A pressure-sensitive rubber edge runs round a driverless truck. This part is the rigid backing for one half, from the middle of the tail along the left side to the nose; turned over, it serves the right.

Datum: truck's back, middle plane, floor.

- The edge is self-adhesive, 20 mm high, centred at z = 100. It trips at 80 N within 4 mm.
- Held by six ears: one at the tail, its outer face at x = -10, y = 35; four along the side, outer faces at y = 854, x = 430, 980, 1,520 and 2,070. The sixth lies on the leg's inner wall, y = 430, and reaches forward to x = 2,522.
- The halves must not touch at y = 0.
- The backing may give 2 mm at most at 80 N.
- 40 a year, outdoors and in foundry dust.

An edge that trips within 4 mm needs a backing that hardly moves. The longest straight without an ear is across the tail, 825 mm from the first ear to the corner. A 12 × 20 mm flat bar has I = 20 × 12³/12 = 2,880 mm⁴ there, and gives 80 × 825³/(48EI) = 1.5 mm.

The 20 mm face matches the adhesive base of the edge. One S355 bar, bent cold at two corners, follows tail, side and nose without a joint under the rubber. The inside radius of 24 mm is twice the thickness, which this steel takes cold.

The bar starts 5 mm from the middle plane, so the halves stay 10 mm apart. It ends at y = 430, against the sixth ear. It is painted after the ears are welded on.

CAD program (FreeCAD, mm):

```python
"""Bumper. The flat bar behind the safety edge. Z counts from the middle of its height, 100 above the floor."""

import math

import FreeCAD as App
import Part
from FreeCAD import Vector

LENGTH, HALF_WIDTH, HALF_GAP = 2500, 850, 430
SKIN_T = 4
BUMPER_H = 20
BUMPER_R = 30
BUMPER_SPLIT = 5
BUMPER_T = 12
TAIL_T = 6
BUMPER_REAR, BUMPER_SIDE = -TAIL_T - SKIN_T - BUMPER_T / 2, HALF_WIDTH + SKIN_T + BUMPER_T / 2
BUMPER_FRONT = LENGTH - BUMPER_REAR


def bumper_line(offset):
    """Edges of the line that runs at an offset outside the bumper's centre line, from the rear to the front."""
    rear, front, side = BUMPER_REAR - offset, BUMPER_FRONT + offset, BUMPER_SIDE + offset
    r = BUMPER_R + offset
    k = r * (1 - math.sqrt(0.5))
    z = -BUMPER_H / 2
    a, b = Vector(rear, BUMPER_SPLIT, z), Vector(rear, side - r, z)
    c, d = Vector(rear + r, side, z), Vector(front - r, side, z)
    e, f = Vector(front, side - r, z), Vector(front, HALF_GAP, z)
    return [
        Part.LineSegment(a, b).toShape(),
        Part.Arc(b, Vector(rear + k, side - k, z), c).toShape(),
        Part.LineSegment(c, d).toShape(),
        Part.Arc(d, Vector(front - k, side - k, z), e).toShape(),
        Part.LineSegment(e, f).toShape(),
    ]


def along_bumper(near, far):
    """A bar that lies from near to far outside the bumper's centre line."""
    z = -BUMPER_H / 2
    front_end = Part.makeLine(Vector(BUMPER_FRONT + near, HALF_GAP, z), Vector(BUMPER_FRONT + far, HALF_GAP, z))
    rear_end = Part.makeLine(Vector(BUMPER_REAR - far, BUMPER_SPLIT, z), Vector(BUMPER_REAR - near, BUMPER_SPLIT, z))
    outline = Part.Wire(bumper_line(near) + [front_end] + bumper_line(far)[::-1] + [rear_end])
    return Part.Face(outline).extrude(Vector(0, 0, BUMPER_H))


result = along_bumper(-BUMPER_T / 2, BUMPER_T / 2)
Part.show(result)
```
